Can you draw me a small knob for the sides of a machine's lid? Hands should be able to hold it, and so should the cord of a rain cover.

It sits on a flat, upright side of 1.5 mm stainless sheet. There is a 6.6 hole for it, and an M6 x 8 button-head screw comes through from inside. At one of the four places a hinge leaf, 2 thick, lies on the outside of the sheet, with its top edge 17.5 below the hole's centre. Apart from that hinge, nothing outside comes within 30 of the centre.

Allow for a 200 N pull in any direction, by wet or gloved hands. It stays outdoors by the sea for years, and people brush past it, so no sharp edges. Four go on each machine, 80 a year.

A cord needs a neck to lie in and a head that it can't slip over. So I turn a mushroom: a neck of 14 diameter and 10 long, then a cone out to a head of 22. The whole knob stands 22 out. The head's front edge is bevelled, so it doesn't catch on people. The neck stays 10.5 clear of the hinge leaf, so the cord has room there too.

The foot is the full 14 wide, because the sheet is thin. A sideways pull of 200 N at the head, about 16 out, tips it with 3.2 N m. Over the foot's 7 mm radius that asks about 460 N of the screw, little for an M6.

The screw leaves 6.5 mm in the knob. I tap 10 deep, so it clamps the sheet before it reaches the bottom. The thread is blind, which keeps the front closed to rain.

304 bar matches the lid, so the two don't corrode each other. It is tapped, parted off, crowned and passivated.

CAD program (CadQuery, mm):

```python
"""Lid knob."""

import cadquery as cq

PITCH = {3: 0.5, 4: 0.7, 5: 0.8, 6: 1, 8: 1.25, 10: 1.5, 12: 1.75, 16: 2}


def blind_threads(d, depth):
    """Feature: tapped holes, drilled three pitches deeper."""
    core, floor = (d - PITCH[d]) / 2, depth + 3 * PITCH[d]
    return spin((0, 0), (d / 2, 0), (d / 2, depth), (core, depth), (core, floor), (0, floor + 0.6 * core))


def spin(*profile):
    """Feature: a profile of (radius, z) points, revolved about z."""
    return cq.Workplane("XZ").polyline(profile).close().revolve(360, (0, 0, 0), (0, 1, 0))


KNOB_THREAD = 10

part = spin((0, 0), (7, 0), (7, 10), (11, 14), (11, 19), (8, 22), (0, 22))
part = part.cut(blind_threads(6, KNOB_THREAD))

result = part
```
